- A control panel for the back of a robot's chest, with a touch screen, a stop button and a power button.
- Datum: the panel's centre, 700 above the floor on the middle line, seen from behind.
- Chest: a cone, 204.9 in radius at that height, narrowing upward by 3° a side. Behind the panel it has a window 126 wide and 156 high.
- Four M4 rivet nuts sit in the chest, 78 above and below the centre and 22° round to each side. Their heads stand 1 proud and are 9 across. The panel must come off from outside.
- Screen: frame 136 x 92, body 112 x 76 reaching 24 behind the frame, M3 threads at 124 x 80.
- Buttons for 22 mm and 19 mm panel holes; they reach up to 47 inward.
- Load: a hard slap on the stop button. Wiped daily.
- 200 a year.

A flat panel has to sit on a cone, and a gap would show and collect dirt. Printing makes the curved seat without a tool, which suits 200 a year. PETG is tough enough for slaps and wiping. The panel is printed face down, so the face comes out flat.

It measures 204 x 180 mm, with its face 228 mm from the robot's axis, and the walls are 4 mm thick. The back is cut to the chest's cone with 0.08 mm of play. Each corner is left solid, 35 x 21 mm, to take a screw. The screws point square to the chest. Their heads sit in 8.5 mm bores, 8 mm above the chest, and shallow pockets take the rivet nuts' heads. These pockets are 1 mm wider than the heads and just as deep, so the panel rests on the heads and the screws clamp it against metal.

The screen sits 30 mm above the centre in a 113 x 77 mm opening. The buttons are 50 mm below the centre and 60 mm apart, clear of the screen's frame.

The model, in CadQuery:

```python
"""Console. The origin is the centre of its face: x points right as seen from behind, y up, and z out of the robot's back.
CONSOLE is that origin's place in the robot, where z is the height above the floor."""

from math import cos, radians, sin, tan
import cadquery as cq

SIDES = (-1, 1)  # the two ways from a middle
CLEAR = {3: 3.4, 4: 4.5, 5: 5.5, 6: 6.6, 8: 9}  # ISO 273 clearance holes
CHEST_FOOT = 565
CHEST_R = 212
CHEST_DRAFT = 3
COLLAR_Z = 850
CONSOLE_Z, CONSOLE_W, CONSOLE_H, CONSOLE_Y, CONSOLE_WALL, CONSOLE_SCREW_ANGLE = 700, 204, 180, 228, 4, 22
CONSOLE_SEAT, CONSOLE_BORE, RIVET_NUT_D, RIVET_NUT_T = 8, 8.5, 9, 1  # it is screwed on from outside, into rivet nuts
SCREEN_UP = 30
SCREEN_BODY = (112, 76)
SCREEN_PITCH = (124, 80)
BUTTON_DOWN = 50
BUTTON_X = 30
STOP_HOLE = 22.3
POWER_HOLE = 19.2
CONSOLE_SCREWS = [(90 + a * CONSOLE_SCREW_ANGLE, CONSOLE_Z + b * (CONSOLE_H / 2 - 12)) for a in SIDES for b in SIDES]


def radial(angle, r, z, rise=0):
    """A place on a drum or cone, looking outward."""
    c, s, up = cos(radians(angle)), sin(radians(angle)), radians(rise)
    return cq.Location(cq.Plane((r * c, r * s, z), (-s, c, 0), (c * cos(up), s * cos(up), sin(up))))


def grid(pitch, at=(0, 0)):
    return [(at[0] + a * pitch[0] / 2, at[1] + b * pitch[1] / 2) for a in SIDES for b in SIDES]


def chest_radius(z):
    return CHEST_R - (z - CHEST_FOOT) * tan(radians(CHEST_DRAFT))


CONSOLE = radial(90, CONSOLE_Y, CONSOLE_Z)
CONSOLE_FIXINGS = [radial(a, chest_radius(z), z, CHEST_DRAFT) for a, z in CONSOLE_SCREWS]
SCREEN_HOLES = grid(SCREEN_PITCH, (0, SCREEN_UP))

posts = (  # a post in each corner
    cq.Workplane("XY")
    .workplane(offset=-CONSOLE_WALL)
    .rarray(CONSOLE_W, CONSOLE_H, 2, 2)
    .rect(70, 42)
    .extrude(-60)
    .edges("|Z")
    .fillet(5)
)
pocket = (
    cq.Workplane("XY")
    .workplane(offset=-CONSOLE_WALL)
    .rect(CONSOLE_W - 2 * CONSOLE_WALL, CONSOLE_H - 2 * CONSOLE_WALL)
    .extrude(-60)
    .cut(posts)
)
chest = cq.Solid.makeCone(
    CHEST_R + 0.08, chest_radius(COLLAR_Z) + 0.08, COLLAR_Z - CHEST_FOOT, pnt=cq.Vector(0, 0, CHEST_FOOT)
).moved(CONSOLE.inverse)

console = (
    cq.Workplane("XY")
    .rect(CONSOLE_W, CONSOLE_H)
    .extrude(-60)
    .edges("|Z")
    .fillet(12)
    .faces(">Z")
    .edges()
    .chamfer(2)
    .cut(pocket)
    .cut(chest)  # seats on the chest
)
console = (
    console.faces(">Z")
    .workplane(origin=(0, 0, 0))
    .pushPoints([(0, SCREEN_UP)])
    .rect(SCREEN_BODY[0] + 1, SCREEN_BODY[1] + 1)
    .cutBlind(-CONSOLE_WALL)
    .pushPoints(SCREEN_HOLES)
    .hole(CLEAR[3], CONSOLE_WALL)
    .pushPoints([(BUTTON_X, -BUTTON_DOWN)])
    .hole(STOP_HOLE, CONSOLE_WALL)
    .pushPoints([(-BUTTON_X, -BUTTON_DOWN)])
    .hole(POWER_HOLE, CONSOLE_WALL)
)
for d, top, depth in ((CONSOLE_BORE, CONSOLE_SEAT + 50, 50), (CLEAR[4], CONSOLE_SEAT, CONSOLE_SEAT), (RIVET_NUT_D + 1, RIVET_NUT_T, 2 * RIVET_NUT_T)):
    drill = cq.Solid.makeCylinder(d / 2, depth, pnt=cq.Vector(0, 0, top - depth))
    for place in CONSOLE_FIXINGS:
        console = console.cut(cq.Workplane(obj=drill.moved(CONSOLE.inverse * place)))

result = console
```
